- A small ledge on a swinging wheel arm; a coil spring stands on it and presses the wheel to the floor.
- Needed: 300 a year, two in each robot.
- Datum: the spring's upright axis where it meets the ledge's top face.
- The arm is an upright steel plate, 4 mm thick, its near face 20 mm from the axis.
- Spring: 26 mm outside, 20.4 mm inside; 167 N at rest, 211 N at the end of travel.
- An M8 rod runs down the spring's axis and through the ledge. As the arm swings 6 degrees, the ledge shifts about 1.5 mm against it.
- End stops meet the ledge round the rod: a sleeve of 18 mm from above, a rubber pad of 20 mm from below.
- On a hump higher than the travel the sleeve is down, and one wheel can carry half the loaded robot, about 250 N. The wheel's axle is 100 mm from the arm's pivot, the spring 50 mm.
- A round gearbox of 56 mm lies alongside, its axis 50 mm behind the datum and 11.5 mm above it.

The ledge is a short cantilever, so its root decides it. It is laser-cut from 4 mm S235, with a tenon 16 mm wide that passes into the arm's plate and is welded there. The tenon locates the seat square before welding.

At the end of travel the spring bends the root with 211 N x 20 mm = 4.2 N m. On 16 x 4 mm that is 4,220 / 42.7 = 99 MPa, even if the tenon alone carried it.

Once the sleeve lands, spring and sleeve together press with up to 250 N x 100 / 50 = 500 N, which is 10 N m at the root. The tenon alone would then stand at 10,000 / 42.7 = 234 MPa, the yield point of S235, with nothing left for a jolt. So the ledge's shoulder must be welded to the arm's plate as well, along its full 36 mm above and below: 10,000 / 96 = 104 MPa.

The plate is 36 mm wide, 5 mm more than the spring on each side, and it stays about 6 mm clear of the gearbox. The hole is 12 mm: the 8 mm rod needs room for the 1.5 mm shift and the tilt, and both end stops still find a ring of steel to land on. The free corners are rounded to 10 mm. Zinc plating follows.

The part in build123d (millimetres):

```python
"""Spring seat."""

from build123d import *

MOTOR_X = 172
SWING_T = 4
SPRING_AT = (152, -50)
SEAT_W = 36
SEAT_TENON = 16
SEAT_HOLE = 12

reach = MOTOR_X - SPRING_AT[0]
with BuildPart() as seat:
    with BuildSketch() as outline:
        with Locations((reach, 0)):
            Rectangle(reach + SEAT_W / 2, SEAT_W, align=(Align.MAX, Align.CENTER))
            fillet(outline.vertices().group_by(Axis.X)[0], 10)
            Rectangle(SWING_T, SEAT_TENON, align=(Align.MIN, Align.CENTER))
        Circle(SEAT_HOLE / 2, mode=Mode.SUBTRACT)
    extrude(amount=-SWING_T)

result = seat.part
```
